Please design the piece that locates the battery in our harvesting robot's hull. The pack is 150 x 150 mm in plan, 190 mm high and weighs 8.5 kg. It is lifted straight out by its handle, often daily, and a strap already holds its top down.

Take the pack's centre on the hull floor as datum. The floor is flat 3 mm mild steel, still uncoated when your piece goes in, and must stay closed and smooth underneath. Other units stand 91 mm behind the datum and 83 mm ahead of it; screw heads on the floor leave 84 mm free to each side. Allow 1 g sideways, 83 N, for ramps and knocks. The hull can be damp. We build 40 a year.

The pack only needs its foot caught, since the strap holds the top. A shallow open tray does that: 2 mm mild steel, laser-cut and bent up on four sides to 30 mm. Inside it measures 152 mm each way, leaving 1 mm round the pack, so it lifts out freely. The plain flanges give no lead-in, so on its way down the pack has to be felt into place. Outside it is 156 mm, clear of both neighbours.

The flanges are 140 mm long and stop short of the corners, so four plain bends make the part and no corner needs welding. If all 83 N pushes at a flange's top edge, the bend sees 83 × 28 / 93 = 25 MPa.

Screws would pierce the floor. Four 12 mm holes, at 50 mm along and 35 mm across from the centre, take plug welds from above instead. These are ground flush, because the pack stands on them. Steel matches the floor for welding, and the two are powder coated together afterwards. Powder doesn't reach between them, and damp would rust the bare faces there. So after coating, and before the neighbouring units go in, a 4 mm bead of polyurethane sealant closes the gap all round the tray's foot. It lies under the bends, whose outer radius is 4 mm, and adds nothing to the 156 mm. At the open corners it follows the cut edges and is wiped down level with the 2 mm sheet, because the pack's corners reach over it there.

The part in build123d (millimetres):

```python
"""Battery tray."""

import math
from build123d import *

SIDES = (-1, 1)
COVER = 2
BATTERY_L = 150
BATTERY_W = 150
BATTERY_PLAY = 1


def pairs(xs, y):
    return [(x, side * y) for x in xs for side in SIDES]


def on_top(points, z):
    return [Pos(x, y, z) for x, y in points]


def outline(points):
    """A face through the corners (u, v); a third number rounds that corner."""
    corners, turns = [Vector(*p[:2]) for p in points], []
    for k, point in enumerate(points):
        here, radius = corners[k], point[2] if len(point) > 2 else 0
        back, ahead = (corners[k - 1] - here).normalized(), (corners[(k + 1) % len(points)] - here).normalized()
        if radius:
            half = math.radians(back.get_angle(ahead)) / 2
            reach, inset = radius / math.tan(half), radius / math.sin(half) - radius
            turns.append((here + back * reach, here + (back + ahead).normalized() * inset, here + ahead * reach))
        else:
            turns.append((here,))
    edges = []
    for turn, following in zip(turns, turns[1:] + turns[:1]):
        if len(turn) > 1:
            edges.append(Edge.make_three_point_arc(*turn))
        if (following[0] - turn[-1]).length > 1e-6:
            edges.append(Edge.make_line(turn[-1], following[0]))
    return Face(Wire(edges))


def handed(points, side):
    """The same corners with u turned to the given side."""
    return [(side * p[0], *p[1:]) for p in points]


def strip(path, thick, side=1):
    """The section of bent sheet: the metal lies to the left of the path."""
    points = [Vector(*p) for p in path]
    lefts = [Vector(0, 0, 1).cross((b - a).normalized()) for a, b in zip(points, points[1:])]
    near, far = [path[0]], [tuple(points[0] + lefts[0] * thick)[:2]]
    for point, before, after in zip(points[1:], lefts, lefts[1:]):
        turns_left = before.cross(after).Z > 0
        inner = point + (before + after) * (thick / (1 + before.dot(after)))
        near.append((point.X, point.Y, thick * (2 if turns_left else 1)))
        far.append((inner.X, inner.Y, thick * (1 if turns_left else 2)))
    return outline(handed(near + [path[-1], tuple(points[-1] + lefts[-1] * thick)[:2]] + far[::-1], side))


def push(face, plane, a, b, mode, at):
    place = at * Location(plane) * Pos(0, 0, min(a, b))
    extrude(place * face, amount=abs(b - a), dir=Plane(place).z_dir, mode=mode)


def along_x(face, a, b, mode=Mode.ADD, at=Pos()):
    """Extrudes a face drawn in (y, z) from x = a to b; likewise along_y for (x, z)."""
    push(face, Plane.YZ, a, b, mode, at)


def along_y(face, a, b, mode=Mode.ADD, at=Pos()):
    push(face, Plane.XZ, -a, -b, mode, at)


def boss(places, d, height, mode=Mode.ADD):
    with Locations(*places):
        Cylinder(d / 2, abs(height), align=(Align.CENTER, Align.CENTER, Align.MIN if height > 0 else Align.MAX), mode=mode)


def drill(places, d, depth):
    """Holes from each place into the work; a negative depth counterbores above it."""
    boss(places, d, -depth, Mode.SUBTRACT)


def both(size):
    return -size, size


long, wide = BATTERY_L / 2 + BATTERY_PLAY + COVER, BATTERY_W / 2 + BATTERY_PLAY + COVER
with BuildPart() as tray:
    along_x(strip([(-wide, 30), (-wide, 0), (wide, 0), (wide, 30)], COVER), *both(long - 8))
    along_y(strip([(-long, 30), (-long, 0), (long, 0), (long, 30)], COVER), *both(wide - 8))
    drill(on_top(pairs((-50, 50), 35), COVER), 12, COVER)  # plug welds; after coating, sealant goes all round the foot

result = tray.part
```
